The spindle of a strap buckle consists of two identical bars with a gap between them, through which the strap is threaded. Design the bar.
- Strap: 50 mm wide, 2.5 mm thick, threaded with gloves on. It wraps round the bars under load and must not be cut.
- Together the bars turn in round holes of 24.4 mm: in frame walls 26 to 28.5 mm from mid-plane, and in lever plates 34.1 to 36.6 mm out.
- Ratchet wheels between these will have openings cut to the bars' section. That section must stop a wheel from going on half a turn round.
- A 3 mm wire pin crosses both bars 38.4 mm from mid-plane at each end.
- The strap pulls with 16.3 kN, shared by the pair.
- 400,000 bars a year, with as little machining as possible. Wet, salty service.

One section from end to end lets the bar be cropped from drawn half-round wire, with no slot to mill. The round is 12 mm in radius, which gives 0.4 mm of play in the holes, and the flat lies 3 mm from the axis, so a pair leaves a 6 mm gap for the strap.

The corners of the flat are rounded, since the strap bends over them. One has 1 mm and the other 2.2 mm, and this difference keys the wheels. The second bar lies end for end, so one part serves for both.

A bar is 86 mm long, which leaves 2.6 mm of steel beyond each 4 mm pin hole. The holes are drilled from the flat, where the drill starts square.

Between the walls the pair bends with 8.15 kN × 14.75 mm = 120 N m. The wrapped strap also squeezes the bars together, and that is the harder load, so I use 23MnB4, hardened, then zinc plated.

The part in CadQuery (millimetres):

```python
"""Spindle half."""

from math import sqrt
import cadquery as cq

T = 2.5
WHEEL_T = 5
GAP = 0.3
WALL_X = 26
WHEEL_X = WALL_X + T + GAP
PLATE_X = WHEEL_X + WHEEL_T + GAP
SPINDLE_D, SPINDLE_L, WEB_SLOT = 24, 86, 6
SLOT_EDGE_R = (1, 2.2)  # unlike edges: the wheels go on one way round only, with their teeth in step
PIN_D = 3
PIN_HOLE = 4
PIN_X = PLATE_X + T + GAP + PIN_D / 2

r, flat = SPINDLE_D / 2, WEB_SLOT / 2
half = sqrt(r**2 - flat**2)

bar = (
    cq.Workplane("XY")
    .moveTo(-half, flat)
    .lineTo(half, flat)
    .threePointArc((0, r), (-half, flat))
    .close()
    .extrude(SPINDLE_L / 2, both=True)
    .edges("<X")
    .fillet(SLOT_EDGE_R[1])
    .edges(">X")
    .fillet(SLOT_EDGE_R[0])
)

pin_holes = (
    cq.Workplane("XZ")
    .pushPoints([(0, -PIN_X), (0, PIN_X)])
    .circle(PIN_HOLE / 2)
    .extrude(SPINDLE_D, both=True)
)

result = bar.cut(pin_holes)
```
